Four legs carry a robot's pedestal, and rails tie them together at two levels. This is the plain rail.

The legs are 80 x 80 slotted profile, and their facing sides are 440 mm apart. Each side has two upright slots, 20 mm to either side of its middle. A slot is 8.2 wide at the mouth and 20 wide behind lips 4.5 thick. At the rail's mid-height a Ø7.5 hole runs through the leg behind each slot, so a hexagon key can reach in from the far side.

At the upper level a steel plate rests 20 mm above the rail's middle. In the worst case the arm's overturning moment and weight press 730 N on the middle of the span. Customers hang accessories on a 40 mm grid with slot 8. Indoors, dry. Six per pedestal, so 12,000 a year.

A stock section does this job, and brings the slots that customers want. I choose 80 x 40 profile in 6063, lying flat and sawn to 440 mm. Its 40 mm height puts the top just under the plate, and its two cores lie 40 mm apart, in line with the legs' slots.

Both cores are tapped M8, 19 mm deep, at each end. An M8 x 20 button-head screw sits behind the leg's 4.5 mm lip and reaches 15.5 mm in. The rail slides down the slots with its screws started, and a key through the leg tightens them. Two screws at each end keep it from turning.

At mid-span 730 N gives 730 × 440 / 4 = 80,000 N mm. Counting only the top and bottom skins, the section modulus is about 8,200 mm³, so the stress is 10 MPa. No bracket, weld or coating is needed.

The model, in CadQuery:

```python
"""Pedestal rail, drawn on end: z runs along it from the middle of its length, and y is up once it lies in place."""

import cadquery as cq

TAP_DRILL = {8: 6.8}
TABLE = 600
GRID, SLOT, SLOT_LIP, SLOT_WIDE, SLOT_DEEP = 40, 8.2, 4.5, 20, 12.2
RAIL = TABLE - 4 * GRID
RAIL_THREAD = 19

profile_cores = [(-GRID / 2, 0), (GRID / 2, 0)]

# Slotted profile, two grid squares wide
rail = cq.Workplane("XY").box(2 * GRID, GRID, RAIL).edges("|Z").fillet(4)

half = [(SLOT / 2, 1), (SLOT / 2, -SLOT_LIP), (SLOT_WIDE / 2, -SLOT_LIP), (SLOT_WIDE / 2, -SLOT_LIP - 2.5), (SLOT / 2 + 0.7, -SLOT_DEEP)]
slot = (
    cq.Workplane("XY")
    .polyline(half[::-1] + [(-x, y) for x, y in half])
    .close()
    .extrude(RAIL / 2, both=True)
)
for x, y, angle in [
    (-GRID / 2, GRID / 2, 0),
    (GRID / 2, GRID / 2, 0),
    (-GRID, 0, 90),
    (-GRID / 2, -GRID / 2, 180),
    (GRID / 2, -GRID / 2, 180),
    (GRID, 0, 270),
]:
    rail = rail.cut(slot.rotate((0, 0, 0), (0, 0, 1), angle).translate((x, y, 0)))

# Hollow between the two cores
rail = rail.cut(cq.Workplane("XY").box(14, GRID - 8, RAIL).edges("|Z").fillet(2))
rail = rail.cut(cq.Workplane("XY").box(26, GRID - 22, RAIL).edges("|Z").fillet(3))

# Cores, opened out at both ends
rail = (
    rail.faces(">Z").workplane(origin=(0, 0, 0))
    .pushPoints(profile_cores)
    .hole(TAP_DRILL[8])
)
for end in (">Z", "<Z"):
    rail = (
        rail.faces(end).workplane(origin=(0, 0, 0))
        .pushPoints(profile_cores)
        .hole(8, RAIL_THREAD)
    )

result = rail
```
